The brand wants a coloured ring on the sloping shoulder of its pool robot, made from four equal arcs. Heights are from the pool floor, radii from the robot's centre.

The grey ABS cover has four grooves, each spanning 89.3°, from 143.6 to 149.4 mm radius and 2.2 mm deep. The shoulder falls from 116.1 mm high at the inner edge to 110.9 mm at the outer. At 12° and 36° to both sides of each groove's middle, a slot 8.8 mm wide goes through the cover, from 146.4 to 149.4 mm radius. Its outer wall ends at a flat edge, 99 mm high. A 2.4 mm vent lies between neighbouring arcs and must stay open to let trapped air out.

There is no load except knocks and fingers. The part must fit flush, without tools or glue, and last in sun and chlorine. 120,000 a year.

Flush and without glue means snap tabs, so I use moulded ABS in the brand's colour. It must be a UV-stabilised grade for outdoor use, since plain ABS fades and turns brittle in the sun.

The band runs from 143.8 to 149.2 mm radius, 0.2 mm clear of the groove on each side, and follows the slope of the shoulder. It spans 89°. Neighbouring arcs are then 1° apart, about 2.6 mm, which leaves the vent open.

Four tabs, at ±12° and ±36°, drop through the slots. Each is about 1.4 mm thick, and a barb grips the edge at 99 mm from below by 1.2 mm. To pass, the tab bends inward over some 10 mm: 1.5 × 1.4 × 1.2 / 10.3² = 2.4 % strain, which ABS takes once at assembly. The slot leaves room for that movement.

The tabs stand at the band's outer edge with their barbs outward, so the mould's cavity can reach down outside each tab to form the barb, without slides.

CAD program (build123d, mm):

```python
"""Trim arc."""

from math import radians, tan
from build123d import *

DRAFT = 1
RIB_DRAFT = 0.6
SHOULDER = (156.7, 104.3)
BROW = (143, 116.6)
TRIM_R = (143.6, 149.4)
TRIM_DEPTH = 2.2
TRIM_SPAN = 89
TRIM_TABS = (-36, -12, 12, 36)
TRIM_HOOK_Z, TRIM_BARB = 99, 1.4


def lean(height, angle=DRAFT):
    """What a face of that height loses to its draft."""
    return abs(height) * tan(radians(angle))


def outline(corners, plane=Plane.XZ):
    """A closed sketch through corners; a third number rounds that corner."""
    points = [c[:2] for c in corners]
    if sum(a[0] * b[1] - b[0] * a[1] for a, b in zip(points, points[1:] + points[:1])) < 0:
        points.reverse()
    with BuildSketch(plane) as sketch:
        Polygon(*points, align=None)
        for corner in corners:
            if len(corner) == 3:
                fillet(sketch.vertices().sort_by_distance(corner[:2])[0], corner[2])
    return sketch.sketch


def turned(corners, span=360):
    """A section (radius, height) revolved about z; a part of a turn lies evenly about +x."""
    with BuildPart() as solid:
        revolve(outline(corners, Plane.XZ.rotated((0, 0, -span / 2 if span < 360 else 0))), Axis.Z, span)
    return solid.part


def rib(x0, x1, y0, y1, root, tip, angle=RIB_DRAFT):
    """A drafted block along z, with those sizes at its tip."""
    with BuildPart() as solid:
        for height, more in ((root, lean(tip - root, angle)), (tip, 0)):
            with BuildSketch(Plane.XY.offset(height)):
                with Locations(((x0 + x1) / 2, (y0 + y1) / 2)):
                    Rectangle(abs(x1 - x0) + 2 * more, abs(y1 - y0) + 2 * more)
        loft(ruled=True)
    return solid.part


def across(corners, y0, y1):
    """A section (x, z) extruded from y0 to y1."""
    with BuildPart() as solid:
        extrude(outline(corners, Plane.XZ.offset(-y0)), y1 - y0, dir=(0, 1, 0))
    return solid.part


def around(angles, *shapes):
    return [Rot(Z=angle) * shape for angle in angles for shape in shapes]


def slope_z(radius):
    """Height of the cover's sloping shoulder."""
    return BROW[1] + (radius - BROW[0]) * (SHOULDER[1] - BROW[1]) / (SHOULDER[0] - BROW[0])


def trim_band(margin, span, above):
    """The trim's section in its groove."""
    inner, outer = TRIM_R[0] + margin, TRIM_R[1] - margin
    return turned([(inner, slope_z(inner) - TRIM_DEPTH), (outer, slope_z(outer) - TRIM_DEPTH), (outer, slope_z(outer) + above), (inner, slope_z(inner) + above)], span)


edge = TRIM_R[1] - 0.2
with BuildPart() as trim:
    add(trim_band(0.2, TRIM_SPAN, 0))
    section = [(edge - 1.4, 110.5), (edge + 0.05, 109.3), (edge + 0.15, TRIM_HOOK_Z - 0.05), (edge + TRIM_BARB, TRIM_HOOK_Z - 0.05), (edge + TRIM_BARB, TRIM_HOOK_Z - 0.6), (edge - 0.3, TRIM_HOOK_Z - 3), (edge - 1.1, TRIM_HOOK_Z - 3)]
    add(around(TRIM_TABS, across(section, -5, 5) & rib(140, 155, -3.9, 3.9, 112, TRIM_HOOK_Z - 4)))

result = trim.part
```
